Installers turn a hanging electrical box by hand to engage its plastic contact unit, and 15 N m passes through the unit's neck. The box roof is only 1.52 mm thick; this part backs it up from inside and keeps the torque away from the locknut.

From the neck's axis: the neck is 32 mm in diameter, with keys reaching 21.5 mm, 8 mm wide in front and 5 mm behind. The keys project 1 mm below the roof's inner face. A 42 mm serrated washer and the locknut clamp the part upward against the roof. A bracket begins 33 mm to the right of the axis, and the box's front lip 45 mm forward. It is a dry indoor box, and the run is 3,000 a year.

Each key pushes with about 15,000/(2 × 18.75) = 400 N. The plate is clamped but not fastened to the roof, so beyond the clamp's friction it can't pass this push on to the box, and I count on the roof alone. There each key bears over 1.52 mm of height and 5.5 mm of length, at 400/(1.52 × 5.5) = about 50 MPa; the unit's glass-filled nylon stands roughly 100 MPa even when moist. The plate stiffens the roof round the hole. Its keyways have the same play as the roof's, so when the roof shifts within that play, the plate can go with it and drag the washer and locknut round, by up to 0.4 mm at the keys' ends, or about 1°. There the keys stop both, and the rest of the turn stays away from the locknut.

A flat square of galvanised DX51D, laser cut and tumbled, is enough. I keep the roof's 1.52 mm gauge. The keys enter it by 1 mm and end 0.5 mm short of its underside, so the washer clamps steel and never rides on the keys.

The plate is 52 mm square. That covers the washer, leaves 4.3 mm of steel beyond each keyway, and stays 7 mm clear of the bracket. The hole and keyways have 0.2 mm of play, and the corners have a 3 mm radius.

The part in FreeCAD (millimetres):

```python
"""Keyed plate. It stiffens the roof and keeps the quarter turn away from the neck nut."""

import FreeCAD as App
import Part
from FreeCAD import Vector

T = 1.52  # 16 gauge: box, cover, bracket, keyed plate
NECK_D = 32
FRONT_KEY = 8
REAR_KEY = 5
KEY_R = 21.5
KEY_PLAY = 0.2
KEYED_PLATE = 52


def keyed_hole():
    key_length = KEY_R + KEY_PLAY
    front_width = FRONT_KEY + 2 * KEY_PLAY
    rear_width = REAR_KEY + 2 * KEY_PLAY
    # The seam of the cylinder lies inside the rear key
    hole = Part.makeCylinder(NECK_D / 2 + KEY_PLAY, T).rotated(
        Vector(0, 0, 0), Vector(0, 0, 1), 90
    )
    front = Part.makeBox(front_width, key_length, T, Vector(-front_width / 2, -key_length, 0))
    rear = Part.makeBox(rear_width, key_length, T, Vector(-rear_width / 2, 0, 0))
    return hole.multiFuse([front, rear]).removeSplitter()


plate = Part.makeBox(
    KEYED_PLATE, KEYED_PLATE, T, Vector(-KEYED_PLATE / 2, -KEYED_PLATE / 2, 0)
)
corners = [e for e in plate.Edges if abs(e.tangentAt(e.FirstParameter).z) > 0.99]
plate = plate.makeFillet(3, corners).cut(keyed_hole()).removeSplitter()

result = plate
Part.show(result)
```
